- Job: stiffen the corner between a machine foot's base plate and the post that stands on it.
- Datum: the corner where the post's side meets the top of the base plate.
- Post: channel, 60 mm wide, 50 mm deep, 6 mm wall. The part meets the outside of one flange, near its middle.
- Base plate: 12 mm thick, running 78 mm out from the post.
- Two M16 floor anchors stand 50 mm out, 30 mm to each side of the part's mid-plane. Their nuts need a socket.
- The machine's leg overhangs this corner. The lower end of its flange slopes from 50 mm above the base plate, 11 mm out from the post, to 47 mm above it, 17 mm out.
- Load: 6 kN down through the post. Allow 2 kN of pull on each anchor if the crane snags.
- Indoors, cement dust.
- 48 a year.

The anchors pull 50 mm away from the post, so 2 x 2 kN makes 200 N m at the corner. This web carries that into the post's side, so the base plate does not bend alone.

It is a flat piece of 8 mm S235, laser cut and welded along two edges. Its inner corner is cut off by 10 mm each way, to clear the post's own weld to the base plate. That weld measures up to 6 mm each way, as much as the post's wall, and a square corner would ride on it and hold the web 3 mm off both the post and the plate. Run the post's weld first, unbroken, and then set the web over it. The base edge is 50 mm long and ends 10 mm past the anchor line. The upright edge is 34 mm long and ends 44 mm above the base plate, which leaves about 5 mm under the leg's flange. If that edge takes all 200 N m, its 8 x 34 mm section (8 x 34² / 6 = 1540 mm³) bends to about 130 MPa at its ends, a little over half of the 235 MPa at which S235 yields.

With 8 mm of thickness, each anchor's centre is 26 mm from the face, enough for a socket. The toe is 6 mm high and the top 12 mm wide, so neither end is a thin point that would burn away in welding.

The part in CadQuery (millimetres):

```python
"""Foot gusset, drawn lying flat: from the corner, x runs out along the base plate and y up the post; z is the thickness."""

import cadquery as cq


def make_foot_gusset():
    corners = [(10, 0), (60, 0), (60, 6), (12, 44), (0, 44), (0, 10)]  # the cut corner clears the post's weld
    return cq.Workplane("XY").polyline(corners).close().extrude(8)


result = make_foot_gusset()
```
